- In a linkage lift for microplates, this block rides on a ball guide and pushes the lower ends of two parallel pairs of links.
- Datum: the centre of the guide block's top face, on which it sits; x is the travel, 56 mm.
- Guide block: 45.4 × 27 mm, four M3 threads on a 20 mm square, 3.5 mm deep.
- Links: they turn on 4 mm pins fixed in this part, at x ±32 mm, 18 mm up. The flanges of their bushes face each other 30.2 mm apart.
- Drive: a flat arm lies against the end at x = 38 mm, its lower edge level with the datum. It has M4 clearance holes 7 mm to either side of the centreline, 6 mm up.
- The lead screw pulls that arm away from the block with up to 90 N, 38.5 mm up and 35 mm to the side.
- Spills can reach it; 200 a year.

All its faces are flat and square, so it is a length of 40 × 25 mm aluminium bar, sawn, milled to 76 × 30 × 22 mm and drilled. Bar as extruded would not do for the width: it may be some 0.3 mm oversize, and the bushes leave only 0.2 mm in all. The 30 mm are therefore milled to ±0.05 mm. Anodising protects it from spills.

At 30 mm wide it leaves 0.1 mm to the bushes on each side, which keeps the links from wandering along their pins. The two pin bores run right through, 64 mm apart. They are drilled in a jig because that distance must match the lift's upper end, or the table would tilt as it rises.

The height of 22 mm suits standard M3 × 25 screws: they pass through and enter the guide's 3.5 mm threads by 3 mm.

The arm's screws carry more than the pull, because it acts high above them. If the arm heels on its lower edge, they share 90 × 38.5 / 6 = 580 N. The M4 threads in the end are therefore 12 mm deep. They lie well below the pin bore.

The model, in CadQuery:

```python
"""Slider."""

import cadquery as cq

RAIL_HOLES = 20
LINK_SPAN = 64
BAR_W = 30
BAR_L = 76
PIN_D = 4
SLIDER_H = 22
PIVOT_Z = 18
PIVOTS = (-LINK_SPAN / 2, LINK_SPAN / 2)
ARM_SCREWS = [(-7, 6), (7, 6)]
PITCH = {4: 0.7}

slider = (
    cq.Workplane("XY")
    .box(BAR_L, BAR_W, SLIDER_H, centered=(True, True, False))
    .faces(">Y")
    .workplane(origin=(0, 0, 0))
    .pushPoints([(x, PIVOT_Z) for x in PIVOTS])
    .hole(PIN_D)
    .faces(">Z")
    .workplane(origin=(0, 0, 0))
    .rarray(RAIL_HOLES, RAIL_HOLES, 2, 2)
    .hole(3.4)
    # A blind thread, its core drilled three pitches deeper.
    .faces(">X")
    .workplane(origin=(0, 0, 0))
    .pushPoints(ARM_SCREWS)
    .cboreHole(4 - PITCH[4], 4, 12, 12 + 3 * PITCH[4])
)

result = slider
```
